This part closes the bottom of a gripper's air cylinder, stops the piston and brings air in under it.

Datum: centre of the gripper's mounting plane, Z up, mm.
- Body: a recess 69 long across the full 60 width, floor at Z 4.2. Nothing may touch the mounting plane.
- Bore: 63 x 44, corners R20.
- Piston: must stop with its underside at Z 8. Its hub, 30 in diameter, then reaches down to Z 2.6.
- Air arrives from a 3 mm hole in the recess floor at (30, -15.5). A second such hole, at (-30, 15.5), is shut. Both lie outside the bore and must be sealed in with it.
- M4 threads at X ±27.5, Y ±23.8.
- Switch grooves at X ±5 in the long sides, 5.3 deep, open downward; leads come out here.
- Pressure 8 bar; the piston lands with 1,852 N.
- 1,200 a year, fitted by hand, preferably either way round.

A flat plate would leave the piston without a stop at Z 8, so the cover has an oval spigot that rises to that height, 0.1 mm clear of the bore. Its rim, with a flat 4.6 mm wide, is the stop; inside it a dish 1 mm deep lets air spread under the piston.

It is milled from 6061-T6 plate on both sides and anodised. The flange is 3.8 mm thick and stays 0.4 mm off the mounting plane. The hub's pocket leaves a floor of 1.9 mm, which sees about 40 MPa at 8 bar as a clamped disc 31 mm wide. Each of the four countersunk M4 screws holds under 600 N.

A channel 3 mm wide leads from under the air hole into the dish. A second one, half a turn round, lets the cover go on either way. The groove for a 1.2 mm O-ring swings out round both holes. Notches 20.4 mm wide free the switch grooves.

CAD program (CadQuery, mm):

```python
"""Base cover. z counts from its outer face, which lies at Z 0.4 from the brief's datum."""

from math import cos, radians, sin, tan
import cadquery as cq

LEAD = 0.3  # lead-in of seats and spigots
WIDTH = 60
RECESS_DEPTH = 4.2
GROOVE_DEPTH = 5.3
BORE_LENGTH = 63
BORE_WIDTH = 44
BORE_R = 20
PISTON_Z = 8
END_GAP = 0.3
HUB_D, HUB_HEIGHT = 30, 5.4
PORT_X = 30
AIR_Y = 15.5
BASE_Z, BASE_LENGTH, BASE_EDGE = 0.4, 68.4, 0.3
BASE_THICKNESS, BASE_HEIGHT = RECESS_DEPTH - BASE_Z, PISTON_Z - BASE_Z
NOTCH_WIDTH, NOTCH_DEPTH, NOTCH_R = 20.4, GROOVE_DEPTH, 2.5  # way in for the switches, and out for their leads
SPIGOT_GAP, STOP_WIDTH, DISH_DEPTH = 0.1, 5, 1  # the piston stops on the spigot's rim
HUB_POCKET_D, HUB_POCKET_DEPTH = HUB_D + 1, HUB_HEIGHT + END_GAP
CHANNEL_WIDTH, CHANNEL_Z, CHANNEL_ANGLE, CHANNEL_RUN = 3, 1.6, 36, (0.7, 10.5)  # from under the riser into the dish
CHANNEL_ENDS = [(PORT_X - run * cos(radians(CHANNEL_ANGLE)), run * sin(radians(CHANNEL_ANGLE)) - AIR_Y) for run in CHANNEL_RUN]
BASE_SEAL_OFFSET = 1.1
BASE_GROOVE_WIDTH = 1.5
BASE_GROOVE_DEPTH = 0.9
LOBE_R, LOBE_ANGLE = 3.5, 16  # the seal swings out round each riser
BASE_SCREW_X, BASE_SCREW_Y, BASE_HOLE, BASE_SINK = 27.5, 23.8, 4.5, 9.2
BASE_SCREWS = [(i * BASE_SCREW_X, j * BASE_SCREW_Y) for i, j in ((1, 1), (-1, 1), (-1, -1), (1, -1))]


def oval(height, grow=0.0):
    """A block with the bore's outline, grown all round."""
    return (
        cq.Workplane("XY")
        .rect(BORE_LENGTH + 2 * grow, BORE_WIDTH + 2 * grow)
        .extrude(height)
        .edges("|Z")
        .fillet(BORE_R + grow)
    )


def cover_seal_plan(grow=0.0):
    """The middle line of the cover's seal, grown all round: it takes in the bore and the mouths of both risers."""
    x, y, r = (size + BASE_SEAL_OFFSET + grow for size in (BORE_LENGTH / 2, BORE_WIDTH / 2, BORE_R))
    bend = x - r + r * tan(radians(LOBE_ANGLE / 2))
    half = [(bend, -y, r), (x, (x - bend) * tan(radians(LOBE_ANGLE)) - y, LOBE_R + grow), (x, y, r)]
    corners = [(cq.Vector(s * u, s * v, 0), radius) for s in (1, -1) for u, v, radius in half]
    plan = cq.Face.makeFromWires(cq.Wire.makePolygon([point for point, _ in corners], close=True))
    for point, radius in corners:
        corner = min(plan.Vertices(), key=lambda v: (v.Center() - point).Length)
        plan = plan.fillet2D(radius, [corner])
    return plan.outerWire()


notches = (
    cq.Workplane("XY")
    .rarray(1, WIDTH, 1, 2)
    .rect(NOTCH_WIDTH, 2 * NOTCH_DEPTH)
    .extrude(BASE_THICKNESS)
    .edges("|Z")
    .fillet(NOTCH_R)
)
plate = (
    cq.Workplane("XY")
    .rect(BASE_LENGTH, WIDTH)
    .extrude(BASE_THICKNESS)
    .cut(notches)
    .edges("|Z and (>Y or <Y)")
    .chamfer(BASE_EDGE)
    .faces(">Z")
    .edges()
    .chamfer(BASE_EDGE)
)
spigot = oval(BASE_HEIGHT, -SPIGOT_GAP).faces(">Z").edges().chamfer(LEAD)
groove = cq.Workplane(
    obj=cq.Solid.extrudeLinear(
        cover_seal_plan(BASE_GROOVE_WIDTH / 2),
        [cover_seal_plan(-BASE_GROOVE_WIDTH / 2)],
        cq.Vector(0, 0, BASE_GROOVE_DEPTH),
    )
).translate((0, 0, BASE_THICKNESS - BASE_GROOVE_DEPTH))
cover = plate.union(spigot).cut(groove)

# Room for the piston's hub, and a dish that spreads the air under it; with two channels the cover fits either way round
cover = cover.faces(">Z").workplane(origin=(0, 0, 0)).hole(HUB_POCKET_D, HUB_POCKET_DEPTH)
dish = oval(DISH_DEPTH, -STOP_WIDTH).translate((0, 0, BASE_HEIGHT - DISH_DEPTH))
outer, inner = (cq.Vector(*end) for end in CHANNEL_ENDS)
middle = (outer + inner) * 0.5
channels = (
    cq.Workplane("XY", origin=(0, 0, CHANNEL_Z))
    .pushPoints([(s * middle.x, s * middle.y) for s in (1, -1)])
    .slot2D((outer - inner).Length + CHANNEL_WIDTH, CHANNEL_WIDTH, -CHANNEL_ANGLE)
    .extrude(BASE_HEIGHT)
)
cover = cover.cut(dish).cut(channels)
cover = (
    cover.faces("<Z")
    .workplane(origin=(0, 0, 0))
    .pushPoints(BASE_SCREWS)
    .cskHole(BASE_HOLE, BASE_SINK, 90)
)

result = cover
```
